The wrist of an artificial hand bends 71 degrees each way, and one spring must bring it back to the middle from either side against a weight moment of 260 N mm; 100 are needed a year, for use under a silicone cover with sweat and dust. Measured from the wrist axis and from a flat web square to it, the spring surrounds an 11.04 mm arbor, between the web and a cheek 11.6 mm away, with a plate 9 mm above the axis. Its ends rest on supports whose tops lie 7.02 mm below the axis: on each side a pin of the moving part 4 mm out and a 3 mm post of the fixed part 10 mm out, with the posts' centres 2 mm from the web on one side and 9.6 mm on the other.

Either way the wrist bends, one end is lifted off its post while the other stays, so a single torsion spring with two straight legs serves both directions. It is coiled from 1.5 mm square spring wire: in this room, square wire stores more than round.

Six turns on a 14.2 mm mean diameter give about 5.4 N mm a degree. Wound up 54 degrees onto its supports, the spring starts at 290 N mm, above the hand's 260, and reaches about 670 at the stop. Plain bending stress there is 670 × 6 / 1.5³ = 1,190 MPa, and the wire's rounded corners and the coil's curvature raise it to roughly 1,330, which calls for high-strength wire. The patented wire chosen is carbon steel, which doesn't stand sweat either bare or blackened, and at this stress a rust pit can break it. So after stress relief the spring is blasted clean and given a zinc-flake coat of about 0.01 mm, sprayed on with the turns drawn apart so that it reaches between them; there it takes up 0.02 of the 0.1 mm gap. Grease goes on where the spring rubs on the arbor and its supports. Pickling in acid or electroplating could make it brittle.

The legs push the coil up against the arbor, and its top then clears the plate by 0.3 mm. At a pitch of 1.6 mm the coil is 11.1 mm long, with 0.25 mm free at each end. Fully wound, its bore is still about 12.2 mm, so it can't bind on the arbor. Legs of 10.6 mm reach just past the posts' centres.

CAD program (FreeCAD, mm):

```python
"""Wrist spring. Either way that the wrist bends, the moving part lifts one leg off its post and winds the coil up, so its whole preload pulls to the middle.

It is drawn as fitted, already wound up 54 degrees. It is coiled with 5.85 turns on a mean diameter of about 14.6 mm, and winding it up onto its supports brings it to this shape.
z runs along the wrist axis, away from the web, and z = 0 is the middle of the first leg, 1 mm from the web. The coil's axis lies 0.83 mm above the wrist axis, and +x points down."""

import FreeCAD as App
import Part
from FreeCAD import Vector
import math

PY = Vector(0, 1, 0)
TORSION_WIRE, TORSION_CORNER = 1.5, 0.2  # square patented spring wire, stress-relieved after coiling, then zinc-flake coated; the size is without the coat
TORSION_R = 7.1
TORSION_PITCH = 1.6
TORSION_TURNS = 6
TORSION_LEG = 10.6


def wire_section(centre):
    """Outline of the spring wire, square to y, around centre."""
    h = TORSION_WIRE / 2
    k = h - TORSION_CORNER
    m = k + TORSION_CORNER * math.sqrt(0.5)

    def p(x, z):
        return centre + Vector(x, 0, z)

    return Part.Wire([
        Part.LineSegment(p(-k, -h), p(k, -h)).toShape(),
        Part.Arc(p(k, -h), p(m, -m), p(h, -k)).toShape(),
        Part.LineSegment(p(h, -k), p(h, k)).toShape(),
        Part.Arc(p(h, k), p(m, m), p(k, h)).toShape(),
        Part.LineSegment(p(k, h), p(-k, h)).toShape(),
        Part.Arc(p(-k, h), p(-m, m), p(-h, k)).toShape(),
        Part.LineSegment(p(-h, k), p(-h, -k)).toShape(),
        Part.Arc(p(-h, -k), p(-m, -m), p(-k, -h)).toShape(),
    ])


start = Vector(TORSION_R, 0, 0)
end = Vector(TORSION_R, 0, TORSION_TURNS * TORSION_PITCH)

helix = Part.Wire(Part.makeHelix(TORSION_PITCH, TORSION_TURNS * TORSION_PITCH, TORSION_R))
coil = helix.makePipeShell([wire_section(start)], True, True)  # solid, Frenet
first_leg = Part.Face(wire_section(start - PY * TORSION_LEG)).extrude(PY * TORSION_LEG)
last_leg = Part.Face(wire_section(end)).extrude(PY * TORSION_LEG)

spring = first_leg.fuse(coil).fuse(last_leg).removeSplitter()

result = spring
Part.show(result)
```
